Below a robot's chest, its frame is bolted to plates that come out of the lift column. We need a smooth white cover for this joint, 150 a year, closed last and removable from the front.

Datum: x from the middle, depth from the column's face, height above the floor with the lift 370 mm above its lowest setting. Two frame plates, x = 71 to 81 mm on both sides, come down through the cover's top, 100 to 165 mm ahead of the column. Their feet have M4 threads facing down at x = ±76, 145 mm ahead and 940 mm high. Outside them lie the column's plates, 955 to 1,045 mm high, whose screw heads reach x = ±95. On the left a harness rises to a plug 36 x 16 mm, at x = 35, 122 mm ahead, whose underside is 1,102 mm high. The torso's shells are already on: their lower edge is 1,088 mm high in front, about 235 mm ahead of the column, and 1,107 mm high at the back, about 70 mm ahead.

Keep clear of the column and of these shells, and within 220 mm of width and heights of 920 to 1,120 mm. Expect knocks from people and furniture, and no other load.

The cover is a rounded box, open toward the column, moulded in PC-ABS with 3 mm walls, which takes knocks and paint. Its inside must clear screw heads at x = ±95. An inner half width of 96 mm does that, so the outside is 198 mm wide in the middle. The front is an arc of R81, whose underside comes just below the frame's feet.

The mould opens toward the column. All four sides have 1° of draft, and the slots in the top for the frame plates run out to the open edge. They need no side cores, and they let the cover slide on from the front. It goes on 16 mm low and is then lifted onto the feet, because its top rises to 1,102 mm at the rear and must pass under the chest's edge at 1,088 mm. The left slot is widened to x = 17 for the harness, whose plug stays 2 mm above the cover.

The two M4 holes underneath lie across the mould's pull, so they are drilled in a jig afterwards. Outer edges are rounded to R14, and two shallow lines underneath set off the cheeks. The rear edge stops 4 mm short of the column.

The model, in CadQuery:

```python
"""Waist cover. The frame's plates pass through slots in its top; the left one is widened for the harness.
The column's face lies at y = 70 and the front is toward -y, so a point d ahead of the column has y = 70 - d; z is the height above the floor."""

import math
import cadquery as cq

SHOULDER_Y = -80
SHELL_WALL = 3
DRAFT = 1
WAIST_W, WAIST_R, WAIST_Y, WAIST_Z, WAIST_EDGE, WAIST_DRAFT = 198, 81, -85, 1018, 14, 1
CHEEK_X, CHEEK_TOP, CHEEK_LINE = 81, 954, (1.5, 0.8)  # the lines that set off the waist's cheeks underneath: width and depth
FRAME_X = 71
FRAME_T = 10
FRAME_SHIN = 15
COLUMN_FRONT = 70
CLEAR = {2: 2.4, 2.5: 2.9, 3: 3.4, 4: 4.5, 5: 5.5, 6: 6.6, 8: 9, 10: 11}  # ISO 273, medium


def polar(r, degrees):
    return r * math.cos(math.radians(degrees)), r * math.sin(math.radians(degrees))


FRAME_OUT = FRAME_X + FRAME_T
TOE_Y = 5
TOE_WAY = (0, *polar(1, 90 - WAIST_DRAFT))
TOE_Z = WAIST_Z - (WAIST_R - SHELL_WALL + (SHOULDER_Y + TOE_Y - WAIST_Y) * TOE_WAY[1]) / TOE_WAY[2]
SLOPE = math.tan(math.radians(DRAFT))


def waist_body(inside=0):
    """It opens toward the column, with draft on all four sides."""
    r, back, half, slope = WAIST_R - inside, COLUMN_FRONT - 4 + inside, WAIST_W / 2 - inside, math.tan(math.radians(WAIST_DRAFT))
    y, z = polar(r, 90 + WAIST_DRAFT)
    rear = z + (back - WAIST_Y - y) * slope
    plan = (
        cq.Workplane("XY", origin=(0, WAIST_Y, WAIST_Z))
        .polyline([(side * (half + v * slope), v) for side, v in ((-1, -90), (1, -90), (1, 200), (-1, 200))])
        .close()
        .extrude(100, both=True)
    )
    return (
        cq.Workplane("YZ", origin=(-WAIST_W, WAIST_Y, WAIST_Z))
        .moveTo(y, z)
        .threePointArc((-r, 0), (y, -z))
        .lineTo(back - WAIST_Y, -rear)
        .lineTo(back - WAIST_Y, rear)
        .close()
        .extrude(2 * WAIST_W)
        .intersect(plan)
        .edges()
        .filter(lambda e: abs(e.Center().x) > 90 and e.Center().y < back - 1)
        .fillet(WAIST_EDGE - inside)
    )


def cheek_lines():
    width, depth = CHEEK_LINE
    front, bottom = WAIST_Y - WAIST_R, WAIST_Z - WAIST_R - 10
    return (
        cq.Workplane("XY", origin=(0, front, bottom))
        .pushPoints([(-CHEEK_X, 0), (CHEEK_X, 0)])
        .box(width, COLUMN_FRONT - 4 - front, CHEEK_TOP - bottom, centered=(True, False, False))
        .cut(waist_body(depth))
    )


holes = True

start = SHOULDER_Y - FRAME_SHIN - 1
waist = waist_body().cut(waist_body(SHELL_WALL)).cut(cheek_lines())

for a, b, y in ((-FRAME_OUT - 1, 1 - FRAME_X, start), (FRAME_X - 1, FRAME_OUT + 1, start), (17, FRAME_X, SHOULDER_Y + 20)):
    slot = (
        cq.Workplane("XY", origin=(0, 0, WAIST_Z + 50))
        .polyline([(a, y), (b, y), (b + 170 * SLOPE, y + 170), (a - 170 * SLOPE, y + 170)])
        .close()
        .extrude(50)
    )
    waist = waist.cut(slot)

if holes:
    for x in (-FRAME_X - FRAME_T / 2, FRAME_X + FRAME_T / 2):
        toe = cq.Plane(origin=(x, SHOULDER_Y + TOE_Y, TOE_Z - SHELL_WALL), xDir=(1, 0, 0), normal=TOE_WAY)
        waist = waist.cut(cq.Workplane(toe).circle(CLEAR[4] / 2).extrude(SHELL_WALL + 0.5, both=True))

result = waist
```
